Behind the lower edge of a hinged acrylic door, a safety switch and its lead lie open on a steel sill. They need a cover that also stops the door, which weighs about 1.5 kg and is shut by hand.

Measure x from the lock's axis toward the hinge, y inward from the shut door's inner face, and z up from the sill.
- Lock: axis at z 22. Its nut is 22 across and 3 deep. Its cam, 12 wide and 27 long, reaches y 8.5 and swings from pointing down, through a slot in the sill, to pointing along +x.
- Switch: x 47 to 83, y 7 to 27, 16 high.
- Its magnet, on the door: x 47 to 83, z 2.5 to 15.5, 5 deep.
- Lead: drops through a hole at x 120, y 17.

The sill reaches inward to y 48. The door spans x -13 to 321. Sixty a year, indoors.

Everything to be covered stands on the sill, so the cover is a box open below: 250 long, 34 deep and 35 high, in 1.2 mm stainless. It is cut by laser, folded on four sides and welded to the sill. Flanges of 35 on a base only 34 wide make a deep, narrow channel, so the last fold needs a gooseneck punch.

The front wall lies at y 0, where the shut door meets it. Two openings let the door's own parts through. One runs the full height from x -15 to 34, for the nut and for the cam, whose tip reaches 27. The other runs from x 40 to 90 and 25 up from the sill; it clears the magnet by 7 at each end.

The box goes on to x 233, well past the lead's hole. That leaves about 140 mm of uncut wall as the door's stop. The roof's underside is at 33.8, above the swinging cam.

CAD program (build123d, mm):

```python
"""Switch cover, drawn roof down.

The origin is the middle of the roof's outer face, at the brief's x 108, y 17, z 35. Here y runs toward the door, and z down to the sill.
"""

from build123d import *

SKIN = 1.2
CUT = Mode.SUBTRACT
ACROSS = {"x": Plane.YZ, "y": Plane.ZX, "-y": Plane.XZ, "z": Plane.XY}  # sketches along x lie in (y, z), along y in (z, x), along -y in (x, z)


def block(x0, x1, y0, y1, z0, z1, mode=Mode.ADD, r=0):
    """A rectangular pad or pocket between two heights, with upright corners of radius r."""
    with BuildSketch(Plane.XY.offset(z0)) as outline:
        with Locations(((x0 + x1) / 2, (y0 + y1) / 2)):
            if r:
                RectangleRounded(abs(x1 - x0), abs(y1 - y0), r)
            else:
                Rectangle(abs(x1 - x0), abs(y1 - y0))
    extrude(outline.sketch, amount=z1 - z0, mode=mode)


def folded(line, t, start, end, axis="z"):
    """A strip with bends of inside radius t; the metal lies to the left of the line."""
    points = [Vector(p) for p in line]
    ways = [(b - a).normalized() for a, b in zip(points, points[1:])]
    lefts = [Vector(-w.Y, w.X) * t for w in ways]
    other = [p + (a + b) / (1 + a.dot(b) / t ** 2) for p, a, b in zip(points, [Vector()] + lefts, lefts + [Vector()])]
    with BuildSketch(ACROSS[axis].offset(start)) as section:
        with BuildLine():
            Polyline(*points, *other[::-1], close=True)
        make_face()
        for p, q, a, b in zip(points[1:], other[1:], ways, ways[1:]):
            inner, outer = (q, p) if a.cross(b).Z > 0 else (p, q)
            fillet(section.vertices().sort_by_distance(inner)[0], t)
            fillet(section.vertices().sort_by_distance(outer)[0], 2 * t)
    extrude(section.sketch, amount=end - start, dir=ACROSS[axis].z_dir)


def tray(w, h, depth, t=SKIN, sides="NSEW"):
    """A sheet on z = 0 with flanges folded up on the sides named, inside radius t, corners relieved."""
    x0, x1 = (-w / 2 + 2 * t * ("W" in sides), w / 2 - 2 * t * ("E" in sides))
    y0, y1 = (-h / 2 + 2 * t * ("S" in sides), h / 2 - 2 * t * ("N" in sides))
    folded([(-h / 2, depth)] * ("S" in sides) + [(-h / 2, 0), (h / 2, 0)] + [(h / 2, depth)] * ("N" in sides), t, x0, x1, "x")
    folded([(depth, w / 2)] * ("E" in sides) + [(0, w / 2), (0, -w / 2)] + [(depth, -w / 2)] * ("W" in sides), t, y0, y1, "y")


with BuildPart() as switch_cover:
    tray(250, 34, 35)
    block(-123, -74, 13, 20, 0, 35, CUT)  # clears the lock's nut and cam
    block(-68, -18, 10, 20, 10, 35, CUT)

result = switch_cover.part
```
